Design the left leg of a portal that straddles a crop row. Heights are from the ground. Two 50 mm square beams bolt to its leading face at 755 and 1,110 mm and a rail to its inner face at 805 mm, each with one M8. A corner bracket is riveted to the inner face at 930 and 955 mm.

At the foot, a wheel arm mounts on the trailing face with four M6 screws, ±15 mm from the leg's axis at 197 and 237 mm, and two 8 mm dowels on the axis at the same heights. A protective channel there takes four 3.2 mm rivets, ±17 mm at 335 and 375 mm. At a clod the wheel pushes up with 560 N, 203 mm outboard, and sideways with 340 N at the ground. Two a year, used in wet soil.

Bending peaks at the lower beam: 560 × 0.203 + 340 × 0.755 = 370 N m. In a 50 × 50 × 3 tube that is about 44 MPa. Just above, the rail's bolt holes weaken the two most stressed walls, and the stress there is about 48 MPa. 6063-T6 yields at about 170 MPa or more.

The tube is sawn to 960 mm, from 175 to 1,135 mm, and drilled in a jig. Every bolt has a clearance hole in the wall that is clamped and a larger one opposite, 14.2 mm for M8 and 12.2 mm for M6. A sleeve goes through the larger hole, so tightening doesn't dent the tube.

The two dowel holes are reamed to 8.05 mm in the trailing wall only. They set the wheel's camber, which clearance holes would leave loose. The rivet holes are drilled last, through the bracket and channel on the squared frame.

The part in CadQuery (millimetres):

```python
"""Left leg."""

import cadquery as cq

TUBE, TUBE_R = 50, 2
WALL = 3
HALF = TUBE / 2
TOP, LEG_FOOT = 1135, 175
UPPER_Z, LOWER_Z = TOP - HALF, 755
RAIL_Z = LOWER_Z + TUBE
RAIL_TOP = RAIL_Z + HALF
CLEAR = {3: 3.4, 4: 4.5, 5: 5.5, 6: 6.6, 8: 9}  # ISO 273, medium
SLEEVE_D = {8: 14, 6: 12}
SLEEVE_PLAY = 0.2
DOWEL_PLAY = 0.05  # in a tube's reamed wall
RIVET, FOOT_RIVET = 4.8, 3.2  # blind rivets
RIVET_HOLE, FOOT_RIVET_HOLE = RIVET + 0.1, FOOT_RIVET + 0.1
WEB_HOLES = (100, 125)  # from the bracket's corner
FOOT_RIVETS = [(x, z) for x in (-17, 17) for z in (335, 375)]
AXLE_Z = 210
ARM_ROWS = (-13, 27)  # above the axle
ARM_SCREWS, LEG_DOWELS = [(x, z) for x in (-15, 15) for z in ARM_ROWS], [(0, z) for z in ARM_ROWS]  # from the leg's middle
LEG_DOWEL = 8


def one_wall(plane, side, d, middles):
    """Holes in the wall on the plane's positive (1) or negative (-1) side."""
    return cq.Workplane(plane).workplane(offset=side * HALF).pushPoints(middles).circle(d / 2).extrude(-side * WALL)


def sleeved(plane, side, size, middles):
    """A bolt's hole in the wall that is clamped, and its sleeve's in the other."""
    return one_wall(plane, side, CLEAR[size], middles).add(
        one_wall(plane, -side, SLEEVE_D[size] + SLEEVE_PLAY, middles)
    ).combine()


tube = (
    cq.Workplane("XY", origin=(0, 0, LEG_FOOT))
    .rect(TUBE, TUBE)
    .extrude(TOP - LEG_FOOT)
    .edges("|Z")
    .fillet(TUBE_R)
    .faces(">Z")
    .workplane(origin=(0, 0, TOP))
    .rect(TUBE - 2 * WALL, TUBE - 2 * WALL)
    .cutThruAll()
)

# XZ looks along -Y, YZ along X
result = (
    tube
    .cut(sleeved("XZ", -1, 8, [(0, LOWER_Z), (0, UPPER_Z)]))
    .cut(sleeved("YZ", 1, 8, [(0, RAIL_Z)]))
    .cut(one_wall("YZ", 1, RIVET_HOLE, [(0, RAIL_TOP + u) for u in WEB_HOLES]))
    .cut(one_wall("XZ", 1, FOOT_RIVET_HOLE, FOOT_RIVETS))
    .cut(sleeved("XZ", 1, 6, [(x, AXLE_Z + z) for x, z in ARM_SCREWS]))
    .cut(one_wall("XZ", 1, LEG_DOWEL + DOWEL_PLAY, [(x, AXLE_Z + z) for x, z in LEG_DOWELS]))
)
```
